Four push buttons are wanted for the controller on a toy robot's back, to be pressed by children through the shell onto switches on the board below. Taking the shell's outer face and the middle of the button row as datum, the wall is 1.8 mm thick with 7 mm holes at 5 and 15 mm to each side, two 2 mm pegs stand 2 mm out of its inner face at 21.5 mm to each side, and the switches are to be met 4.75 mm below the outer face. Inside, screw bosses begin 25 mm to each side, a display 7 mm above the row and sockets 9.7 mm below it. It is used indoors, and 10,000 sets of four are needed a year.

Four loose caps would each need guiding and a return spring. One moulding in TPE does both jobs and goes in as a single piece.

A web 48 × 8.6 mm and 1 mm thick lies against the inside of the shell. It fits between the screw bosses and below the display. Its two 1.92 mm holes grip the 2 mm pegs, so the pad stays in place while the shell is closed.

The buttons are 6.6 mm across at the web, 0.2 mm clear of their holes all round, and stand 1 mm proud of the shell with a bevelled edge. Between neighbouring buttons 3.4 mm of web is left to bend, so one can go down without dragging the next. Under each button a plunger, tapering from 3 to 2.6 mm, reaches 1.95 mm below the web to the switch. The tool parts on top of the web, and every feature draws straight out of it.

CAD program (OpenSCAD, mm):

```openscad
// Keypad. The shell's outer face is at z = 32, with z pointing out of the shell; the middle of the button row is at x = 0, y = 7, with y pointing up.

$fn = 96;

SIDES = [1, -1];
WALL = 1.8;
GRIP = 0.08;
BOX_D = 32;
MAIN_Z = 23.4;
MAIN_T = 1.6;
KEYS = [for (k = [0:3]) [10 * k - 15, 7]];
KEYPAD_PEGS = [for (s = SIDES) [s * 21.5, 7]];

inner = BOX_D - WALL;

module pad(width, height, radius) {
    offset(r = radius)
        square([width - 2 * radius, height - 2 * radius], center = true);
}

// Revolves a profile of [diameter, z] about the z axis.
module turned(profile) {
    rim = [for (p = profile) [p[0] / 2, p[1]]];
    rotate_extrude()
        polygon(concat([[0, rim[0][1]]], rim, [[0, rim[len(rim) - 1][1]]]));
}

difference() {
    union() {
        translate([0, KEYS[0][1], inner - 1])
            linear_extrude(height = 1)
                pad(48, 8.6, 2);

        for (spot = KEYS)
            translate(spot)
                turned([
                    [2.6, MAIN_Z + MAIN_T + 2.25],
                    [3, inner - 1],
                    [6.6, inner - 1],
                    [6.5, BOX_D + 0.6],
                    [5.4, BOX_D + 1]
                ]);
    }

    for (spot = KEYPAD_PEGS)
        translate(spot)
            cylinder(d = 2 - GRIP, h = BOX_D);
}
```
